At the centre of a cryopump's inlet this piece catches water vapour at about 80 K and blocks the view straight down from the warm chamber to colder surfaces below; 400 are made a year. Taking the underside of the louvres' flat tops as z = 0, the next ring starts at a radius of 14 mm, and gas must be able to pass between the two. Two crossed bars, 2 mm thick, carry the piece and take away up to 0.3 W; their edges slope from radius 6.2 mm at z = -2.5 to 13.4 mm at z = -16.

A closed cone covers the centre and still leaves a slanting passage to the next ring. I spin it from 0.6 mm OFHC copper over a simple former and plate it with nickel.

The top is flat and has no hole, as nothing else covers the middle. From a rounded knee at a radius of 5 mm the skirt falls 17 mm while running out 9 mm, parallel to the bars' edges, so solder can join it along its slope. With the sheet's thickness the rim reaches 14.5 mm, half a millimetre under the start of the next ring, and no vertical ray gets through. Rays that slant along the skirts still do, as the gas needs that passage, and the colder surfaces must bear their heat.

Thin sheet is enough for the heat: 0.3 W spreads over four solder lines and has about 10 mm to travel at most, which costs under 0.1 K. More copper would only lengthen the cooldown. The bend has a 2 mm inside radius, over three thicknesses, so the sheet spins without tearing.

The part in CadQuery (millimetres):

```python
"""Louvre A."""

import math

import cadquery as cq

SPUN_T, SPUN_BEND = 0.6, 2
LOUVRE_LAND = 1.5
LOUVRE_RUN = 9
LOUVRE_DROP = 17
LOUVRES = 6
KNEES = [5 + (LOUVRE_LAND + LOUVRE_RUN) * k for k in range(LOUVRES)]


def dish(hole, knee, rim, drop, thickness=SPUN_T, bend=SPUN_BEND):
    """A spun plate: flat on z = 0 out to the knee, then a skirt that falls to the rim."""
    length = math.hypot(rim - knee, drop)
    out_x, out_z = drop / length, (rim - knee) / length  # unit normal of the skirt
    flat = knee - bend * out_x / (1 + out_z)  # where the bend begins
    outer = bend + thickness
    return (
        cq.Workplane("XZ")
        .moveTo(hole / 2, 0)
        .lineTo(flat, 0)
        .tangentArcPoint((flat + bend * out_x, bend * out_z - bend), relative=False)
        .lineTo(rim, -drop)
        .lineTo(rim + thickness * out_x, thickness * out_z - drop)
        .lineTo(flat + outer * out_x, outer * out_z - bend)
        .tangentArcPoint((flat, thickness), relative=False)
        .lineTo(hole / 2, thickness)
        .close()
        .revolve(360, (0, 0, 0), (0, 1, 0))
    )


def louvre_sizes(k):
    return 2 * (KNEES[k] - LOUVRE_LAND) if k else 0, KNEES[k], KNEES[k] + LOUVRE_RUN, LOUVRE_DROP


k = 0

result = dish(*louvre_sizes(k))
```
